The slider carries one side of a car's window glass along a greased steel track. From the rail's underside (h) and pulley line (x):

- Track: 1.9 mm flange, top at h 12, edge at x 37.5, upright face at x 26.5, bowed crown-up to 1200 mm. A bead beside it reaches h 4.1, out to x 11.
- Ropes: 1.5 mm, at x 20, h 8, ending in zinc blocks 9 wide, 5.5 high and 6 long. Pulls: 450 N at the upper, 270 N at the lower.
- Glass plate: 1.9 mm thick, underside at h 20.5, centred on x 24.5, with a window 20 wide and 16.5 long, of which a lug bent up from its lower end leaves 12 clear, and, 16 mm above the window, a rib 10 wide that stands 1.2 mm out of its underside. It carries 175 N, fits without tools, and a separate key will lock it.
- Bumper at the bottom: centred on x 33, h 6; 255 N.
- Play under 0.5 mm either way; length under 70 mm.
- -40 to +85 °C, wet. 50,000 a year.

Acetal slides well on coated steel and can be moulded with every feature in one piece. Pins through windows in the deck form the lips, so the mould needs no slides.

The body is 60 mm long. Over half of that the bow drops 30² / 2400 = 0.38 mm, so only a pad at each end runs on the flange, with about 0.17 mm of play. Two lips hold it from below, an outer wall and two noses locate it sideways, and a keel over the bead stops it rolling.

Each rope block bears on about 43 mm², so 450 N gives 10.5 MPa. A gusset leads that pull into a deck 3 mm thick. The bumper pushes 13 mm to the side of the rope, so the lower lip widens from 10 to 16 mm at its root and carries a flat skirt as the landing face.

A rigid hook reaches 2.9 mm over the plate's window edge. Its shank fills the window's width and pushes the plate at about 5 MPa.

The part in FreeCAD (millimetres):

```python
"""Right slider."""

import FreeCAD as App
import Part
from FreeCAD import Vector
from math import hypot, radians, tan

UPPER = 1
LOWER = -1
ROPE_R = 20
ROPE_H = 8
DRAFT, CORE_DRAFT, SHUT_OFF, ROOT_R = 1, 0.6, 3, 0.6
SHEET = 1.9
WEB_X = 26.5
TRACK_X = 37.5
SLIDER_L, SLIDER_X0, SLIDER_X1, CHEEK_X, WALL = 60, 10.5, 44, 41.7, 2
DECK_H, DECK_T, FRAME_T, PLATE_H, TROUGH_X, TROUGH_H, TRACK_PLAY = 12.2, 3, 2.4, 20.5, 12, 4, 0.2
GUSSET_L, GUSSET_T, GUSSET_SLOPE = 9, 3, 48  # a gusset leads the rope's pull from each trough into the deck
PAD_H, KEEL_X, KEEL_H, SKIRT_H = 11.85, 13.7, 4.3, 2  # a pad at each end runs on the track, a keel on the bead, and a skirt meets the bumper
LIP_X, LIP_H, LIP_T, LIP_L, LIP_Y = 30.4, 9.65, 3.8, 10, 22  # two lips under the track
LIP_ROOT, LIP_R = {UPPER: LIP_L, LOWER: 16}, 3  # the lower lip meets the bumper, so it widens toward the cheek
CHEEK_RIBS = (SLIDER_L / 2, 25, 20, 13)  # they back the cheek beside each lip
NIPPLE_L = 6
POCKET_PLAY = 0.2
ROPE_SLOT = 1.8
NIPPLE_W, NIPPLE_H, NIPPLE_Y = 9, 5.5, 23  # the ropes' zinc end blocks, which bear the whole pull
HOOK_W, HOOK_Y, HOOK_TOP, HOOK_REACH, PLATE_PLAY = 14, -9.6, 26.5, 3, 0.1  # a rigid hook over the upper edge of the plate's lower window
PLATE_X = 24.5
WINDOW_W = 20
WINDOW_R = 1
PEG_WINDOW = (-13, -1)
LOWER_RIB_L, LOWER_RIB_H, LOWER_RIB_Y = 10, 1.2, 15  # sunk into a notch of the slider, so that the plate can't swivel
SKIN = 2.5


def slope(run, angle=DRAFT):
    return abs(run) * tan(radians(angle))


def block(x0, x1, y0, y1, z0, z1, draft=DRAFT, end_draft=None):
    """A block on a rectangle at z0, narrowing toward z1 (widening, if the draft is negative)."""
    w, l, dx, dy = abs(x1 - x0) / 2, abs(y1 - y0) / 2, slope(z1 - z0, draft), slope(z1 - z0, end_draft or draft)
    solid = Part.makeWedge(-w, 0, -l, dy - l, dx - w, w, abs(z1 - z0), l, l - dy, w - dx)
    # a wedge narrows along its own y axis, which is turned up or down here
    turn = App.Rotation(Vector(1, 0, 0), 90 if z1 > z0 else -90)
    solid.Placement = App.Placement(Vector((x0 + x1) / 2, (y0 + y1) / 2, z0), turn)
    return solid


def rounded(solid):
    """The solid with its lowest edges rounded: a pocket's floor, or a trough's underside."""
    lowest = min(solid.Faces, key=lambda f: f.CenterOfMass.z)
    return solid.makeFillet(ROOT_R, lowest.Edges)


def trough(end):
    """The block under the slider's deck that holds a nipple; its outer face is the nose that runs on the rail's web."""
    return block(TROUGH_X, WEB_X - TRACK_PLAY, end * (NIPPLE_Y - NIPPLE_L / 2 - SKIN), end * SLIDER_L / 2, DECK_H, TROUGH_H, DRAFT, SHUT_OFF)


def gusset(end):
    back, nose = NIPPLE_Y - NIPPLE_L / 2 - SKIN, WEB_X - TRACK_PLAY
    return block(nose - GUSSET_T, nose, end * (back - GUSSET_L), end * (back + GUSSET_L), DECK_H, TROUGH_H + ROOT_R, DRAFT, GUSSET_SLOPE)


def lip(end, root_x, z, draft):
    """A lip's outline, raised or sunk from its upper face to z."""
    front = LIP_Y + LIP_L / 2
    lean = (LIP_ROOT[end] - LIP_L) / (TRACK_X - LIP_X)
    stretch = hypot(1, lean)
    outlines = []
    for level, grow in ((LIP_H, 0), (z, -slope(z - LIP_H, draft))):

        def back(x):
            return front - LIP_L - lean * (x - LIP_X) - grow * stretch

        tip_x, heel_x = LIP_X - grow, root_x + grow
        radius = LIP_R + grow
        trim = radius / (stretch + lean)  # from the corner to either end of its rounding
        arc_x = tip_x + trim / stretch
        heel = Vector(heel_x, end * (front + grow), level)
        arc_start = Vector(tip_x, end * (back(tip_x) + trim), level)
        arc_end = Vector(arc_x, end * back(arc_x), level)
        corner = Vector(tip_x, end * back(tip_x), level)
        centre = arc_start + Vector(radius, 0, 0)
        arc_mid = centre + (corner - centre).normalize() * radius
        outlines.append(
            Part.Wire(
                [
                    Part.makePolygon([heel, Vector(tip_x, end * (front + grow), level), arc_start]),
                    Part.Arc(arc_start, arc_mid, arc_end).toShape(),
                    Part.makePolygon([arc_end, Vector(heel_x, end * back(heel_x), level), heel]),
                ]
            )
        )
    return Part.makeLoft(outlines, True, True)


def lip_window(end):
    return lip(end, TRACK_X + TRACK_PLAY + 0.1, DECK_H + DECK_T + 0.5, -SHUT_OFF)


def hook_window():
    """The room under the hook's overhang, down through the deck."""
    front = PEG_WINDOW[1] - PLATE_PLAY
    return block(PLATE_X - HOOK_W / 2, PLATE_X + HOOK_W / 2, front + 0.05, front + HOOK_REACH + 0.2, PLATE_H + SHEET + 0.8, DECK_H - 0.5, -SHUT_OFF)


half, floor, cheek, catch = SLIDER_L / 2, DECK_H + DECK_T, TRACK_X + TRACK_PLAY, PLATE_H + SHEET + PLATE_PLAY
x0, x1, y1, front = SLIDER_X0 + FRAME_T, SLIDER_X1 - FRAME_T, half - FRAME_T, PEG_WINDOW[1] - PLATE_PLAY
shank, tip, pocket, lip_end = WINDOW_W / 2 - PLATE_PLAY, front + HOOK_REACH, (NIPPLE_W + POCKET_PLAY) / 2, LIP_Y + LIP_L / 2

profile = [(HOOK_Y, PLATE_H), (front, PLATE_H), (front, catch), (tip - 0.8, catch), (tip, catch + 0.5), (tip - 0.3, HOOK_TOP - 1.5), (tip - 1.8, HOOK_TOP), (HOOK_Y, HOOK_TOP)]
hook = (
    Part.Face(Part.makePolygon([Vector(PLATE_X - HOOK_W, y, z) for y, z in profile + profile[:1]]))
    .extrude(Vector(2 * HOOK_W, 0, 0))
    .common(block(PLATE_X - HOOK_W / 2, PLATE_X + HOOK_W / 2, HOOK_Y, tip + 1, PLATE_H, HOOK_TOP, 12, DRAFT))
)
filler = block(PLATE_X - shank, PLATE_X + shank, HOOK_Y, front, PLATE_H, PLATE_H + SHEET)
filler = filler.makeFillet(WINDOW_R, [e for e in filler.Edges if e.BoundBox.ZLength > 1])

slider = block(SLIDER_X0, SLIDER_X1, -half, half, DECK_H, PLATE_H)
for cell in ((x0, x1, -y1, HOOK_Y), (PLATE_X + shank, x1, HOOK_Y + FRAME_T, front - FRAME_T), (x0, x1, front, LOWER_RIB_Y - FRAME_T / 2), (x0, x1, LOWER_RIB_Y + FRAME_T / 2, y1)):
    slider = slider.cut(rounded(block(*cell, PLATE_H, floor)))
slider = (
    slider.cut(block(-LOWER_RIB_L / 2, LOWER_RIB_L / 2, -3, 3, PLATE_H - LOWER_RIB_H - PLATE_PLAY, PLATE_H, -45).translated(Vector(PLATE_X, LOWER_RIB_Y, 0)))
    .fuse(block(cheek, CHEEK_X, -half, half, DECK_H, LIP_H - LIP_T))
    .fuse(block(SLIDER_X0, KEEL_X, 4 - NIPPLE_Y, NIPPLE_Y - 4, DECK_H, KEEL_H))
)
for end in (UPPER, LOWER):
    slider = slider.fuse(rounded(trough(end))).fuse(gusset(end))
    for y in CHEEK_RIBS:
        slider = slider.fuse(block(cheek + 1, SLIDER_X1, end * (y - WALL), end * y, DECK_H, LIP_H - LIP_T))
    slider = (
        slider.fuse(lip(end, cheek + 1, LIP_H - LIP_T, DRAFT))
        .fuse(block(WEB_X - 1, cheek + 1, end * y1, end * half, DECK_H, PAD_H))
        .cut(lip_window(end))
        .cut(block(ROPE_R - pocket, ROPE_R + pocket, end * (NIPPLE_Y - NIPPLE_L / 2 - POCKET_PLAY), end * (NIPPLE_Y + NIPPLE_L / 2), ROPE_H - NIPPLE_H / 2, floor + 1, -CORE_DRAFT))
        .cut(rounded(block(ROPE_R - ROPE_SLOT / 2, ROPE_R + ROPE_SLOT / 2, end * NIPPLE_Y, end * (half + 1), ROPE_H - 1, PLATE_H, -CORE_DRAFT)))
    )
slider = (
    slider.fuse(block(LIP_X + 0.1, CHEEK_X - 0.2, 0.1 - lip_end, 3.5 - lip_end, LIP_H - LIP_T, SKIRT_H))
    .cut(hook_window())
    .fuse(hook)
    .fuse(filler)
)
for x, reach, top in ((KEEL_X + 0.2, shank - SKIN, PLATE_H - FRAME_T), (PLATE_X - shank + SKIN, shank - SKIN, PLATE_H - 0.5), (PLATE_X - 4, 4, HOOK_TOP - WALL)):
    slider = slider.cut(block(x, PLATE_X + reach, HOOK_Y + SKIN, front - 3, DECK_H, top))

result = slider.removeSplitter()
Part.show(result)
```
